In a robot's joint drive the output bearing's outer ring, 76 mm outside and 67.5 mm at its inner edge, must be held against a shoulder without pressing on anything that turns. Its face lies 2.5 mm inside the end of an aluminium housing, which has a thread M77 x 0.75 running 3.1 mm deep; a nut of 66 mm diameter turns with the output inside the same opening, and a link passes just in front, so nothing may stand out. The joint tilts the bearing with up to 123 N m and sees shocks; 600 pieces are needed a year, and they must come off again for service.

The ring must press squarely, so its bearing face and its thread are turned in one chucking, and it is parted off from tube. Stainless steel needs no plating that would fill a fine thread, and it doesn't gall in the aluminium housing as an aluminium ring could.

It is 2.5 mm thick, which ends it flush with the housing and gives 3.3 turns of thread. The thread in the housing is deeper than that, so the ring stops on the bearing and not on the thread's end. Nothing in the ring's shape keeps it from working loose under shocks, and it would then free the bearing and rub on the link. So it goes in with low-strength threadlocker, a drop at four places on the clean thread and none on the bearing; a spanner still undoes that without heat. Stainless steel and anodised aluminium hardly make it set, so its activator is brushed on both threads first and left to dry.

The bore is 70 mm. That leaves a 3 mm wide face on the bearing's outer ring, well clear of the inner one, and 2 mm of air round the turning nut. A hexagon has no room here, so four round notches, 4 mm across, are cut into the bore's edge for a pin spanner. They reach 36.5 mm from the axis and leave the thread whole. A full 4 mm pin would reach in to 32.5 mm and strike the turning nut, whose edge is at 33 mm. The spanner's pins are therefore ground flat on the inner side, 1 mm deep, which clears the nut by 0.5 mm; they are 2 mm long, so that they stop short of the bearing.

The model, in build123d:

```python
"""Clamp ring. A ring nut in the gear housing's nose: it bears on the output bearing's outer ring alone.

The drive's axis is z, with the output toward +z. The bearing's face is at z = 6, the housing's end at z = 8.5.
Fitting: activator on both threads, left to dry, then low-strength threadlocker at four places on the thread, none on the bearing.
"""

import math
from build123d import *

def sin(a):
    return math.sin(math.radians(a))


def cos(a):
    return math.cos(math.radians(a))


def polar(r, a, about=(0, 0)):
    return (about[0] + r * cos(a), about[1] + r * sin(a))


def circle(d, count, first=0):
    """Places on a bolt circle."""
    return [polar(d / 2, first + k * 360 / count) for k in range(count)]


LIP_D = 70
OUT_Z = 8.5
CLAMP_THREAD = (77, 0.75)
CLAMP_NOTCHES = circle(LIP_D - 1, 4)
CLAMP_NOTCH_D = 4
CROSSED = (60, 76, 8)  # crossed roller bearing CRBS 608 V: bore, outside, width
CROSSED_TOP = -2 + CROSSED[2]


def chamfered(corners):
    """Corners (r, z) or (r, z, chamfer) as plain points."""
    points = []
    for before, p, after in zip(corners[-1:] + corners, corners, corners[1:] + corners[:1]):
        cut = [Vector(p[:2]) + (Vector(q[:2]) - Vector(p[:2])).normalized() * p[2] for q in (before, after)] if len(p) > 2 else [Vector(p)]
        points += [(v.X, v.Y) for v in cut]
    return points


def half_section(*corners):
    """The half section of a turned piece, to be revolved about z."""
    with BuildSketch(Plane.XZ) as section:
        Polygon(*chamfered(corners), align=None)
    return section.sketch


def ring_section(bore, outside, z0, z1, edge=0.0):
    return half_section(*[(r / 2, z, edge) if edge and r else (r / 2, z) for r, z in ((bore, z0), (outside, z0), (outside, z1), (bore, z1))])


def mouths(points, z, up=1):
    """Places for holes that go down from height z, or up from it."""
    return [Location((*p, z), (0 if up > 0 else 180, 0, 0)) for p in points]


class Bore(BasePartObject):
    """A stepped hole down from its place: (diameter, depth), ..., with a lead-in."""

    def __init__(self, *steps, lead=0):
        corners, top = [(0, 0)], 0
        for d, depth in steps:
            corners += [(d / 2 + lead, 0), (d / 2, -lead)] if lead and not top else [(d / 2, -top)]
            corners.append((d / 2, -depth))
            top = depth
        face = Face(Wire.make_polygon([(r, 0, z) for r, z in (*corners, (0, -top))]))
        super().__init__(Solid.revolve(face, 360, Axis.Z), mode=Mode.SUBTRACT)


def corners(size, about=(0, 0)):
    return [(about[0] + i * size[0] / 2, about[1] + k * size[1] / 2) for i in (-1, 1) for k in (-1, 1)]


with BuildPart() as ring:
    revolve(ring_section(LIP_D, CLAMP_THREAD[0], CROSSED_TOP, OUT_Z))
    with Locations(*mouths(CLAMP_NOTCHES, OUT_Z)):  # for a pin spanner; its 4 mm pins are 2 long and ground flat on the inner side, 1 deep, to clear the turning nut
        Bore((CLAMP_NOTCH_D, OUT_Z - CROSSED_TOP))

result = ring.part
```
